- Covers the service opening at the back of a robot's elbow, where a motor and the harness are reached.
- Datum: centre of a flat machined face, 94 mm wide and about 138 mm long. The opening is 74 x 114 mm, with its corners rounded to 19 mm.
- Four M4 threads at ±38 mm across and ±59 mm along.
- A foam gasket lies between, to be held at a 1 mm gap however hard the screws are tightened.
- The harness needs at least 8 mm of room above the face.
- The elbow swings past people's hands and other parts of the arm: no sharp edges, no standing screw heads.
- Coolant and knocks; visible, yellow. 4,000 a year.

At 4,000 a year a mould pays, and it gives colour, rounded edges and sunk screws in one shot. PC-ABS takes the knocks.

The cover is a tray, 92 x 134 mm and 14 mm high, with a 3 mm wall. That leaves 11 mm inside. The sides lean in by about 8° above a short upright rim, so it leaves the mould easily, and the top edge is rounded to 7 mm.

Plastic creeps under a tight screw, and the gasket would then go slack. Each corner has a 5.92 mm hole for a 6 mm knurled brass sleeve, which stands on the casting, carries the screw and sets the gap. The screw seats are 4 mm thick, at the bottom of notches 8.8 mm wide, so an M4 socket head ends well below the top. The notches open outward, so water drains from the lower ones; while the cover leans back, the upper two hold some until the elbow tips.

The notches cut through the rounded top edge, which alone would leave them sharp, and a hand can meet them. Their edges are therefore rounded to 0.9 mm, down the sides and along the seat; the wall there is 2.2 mm thick, which is enough for it. A 0.3 mm radius at the foot of each notch lets the rounding run on without a corner, and leaves 8.2 mm of flat for the sleeve's 8 mm flange.

The part in CadQuery (millimetres):

```python
"""Elbow cover. Its seat is z = 0, 1 mm above the machined face, and z points outward; x runs across the face and y along it."""

import math
import cadquery as cq

DRAFT = math.tan(math.radians(1.5))

BACK_SCREWS = [(38, 59), (-38, 59), (-38, -59), (38, -59)]
COVER_WALL, COVER_RIM, COVER_SEAT, RECESS_R = 3, 2, 4, 4.4
NOTCH_EDGE, NOTCH_FOOT = 0.9, 0.3  # radii of a notch: where a hand meets it, and round its seat, clear of the sleeve's flange
LIMITER_D = 6
KNURL = 0.08
BACK_WIDE, BACK_LONG, BACK_R, BACK_HIGH = 92, 134, 9, 14


def outline(level, by):
    """The cover's rounded rectangle at a level, grown all round."""
    u, v, r = BACK_WIDE / 2 - BACK_R, BACK_LONG / 2 - BACK_R, BACK_R + by
    return (
        cq.Workplane(origin=(0, 0, level))
        .moveTo(u, -v - r)
        .radiusArc((u + r, -v), -r)
        .lineTo(u + r, v)
        .radiusArc((u, v + r), -r)
        .lineTo(-u, v + r)
        .radiusArc((-u - r, v), -r)
        .lineTo(-u - r, -v)
        .radiusArc((-u, -v - r), -r)
        .close()
        .val()
    )


def dish(high, slope, radius, inset=0):
    """A drafted tray with an upright rim and a rounded shoulder; with an inset, the room in it."""
    top, back = high - inset, inset * math.hypot(1, slope)
    foot = [(-1, slope - back)] if inset else [(0, 0), (COVER_RIM, -COVER_RIM * DRAFT)]
    levels = [*foot, (top, -slope * top - back)]
    body = cq.Solid.makeLoft([outline(level, by) for level, by in levels], True)
    return cq.Workplane(obj=body).faces(">Z").edges().fillet(radius - inset)


def notch(at, start, end, r0, r1):
    """A drafted slot that runs from a screw out through the corner of the cover."""
    x, y = at
    reach = 14
    step = reach / 2 * math.cos(math.radians(45))
    angle = math.copysign(45, x * y)
    return (
        cq.Workplane(origin=(x + math.copysign(step, x), y + math.copysign(step, y), start))
        .slot2D(reach + 2 * r0, 2 * r0, angle)
        .workplane(offset=end - start)
        .slot2D(reach + 2 * r1, 2 * r1, angle)
        .loft(ruled=True)
    )


outside = dish(BACK_HIGH, 0.12, 7)
room = dish(BACK_HIGH, 0.12, 7, COVER_WALL)

# Each screw sinks in a notch, and the wall is thickened round it
for at in BACK_SCREWS:
    recess = notch(at, COVER_SEAT, BACK_HIGH + 1, RECESS_R, RECESS_R + BACK_HIGH * DRAFT)
    outside = outside.cut(recess.faces("<Z").edges().fillet(NOTCH_FOOT))
    wall_r = RECESS_R + COVER_WALL - 0.9
    room = room.cut(notch(at, -2, BACK_HIGH + 1, wall_r, wall_r + (BACK_HIGH + 3) * DRAFT))

# The arc of each notch in the top is picked, and the rounding follows the smooth edge from there all the way round
outside = outside.faces(">Z").edges().filter(lambda e: e.Length() < 20).fillet(NOTCH_EDGE)

limiters = cq.Workplane().pushPoints(BACK_SCREWS).circle((LIMITER_D - KNURL) / 2).extrude(COVER_SEAT)

result = outside.cut(room).cut(limiters)
```
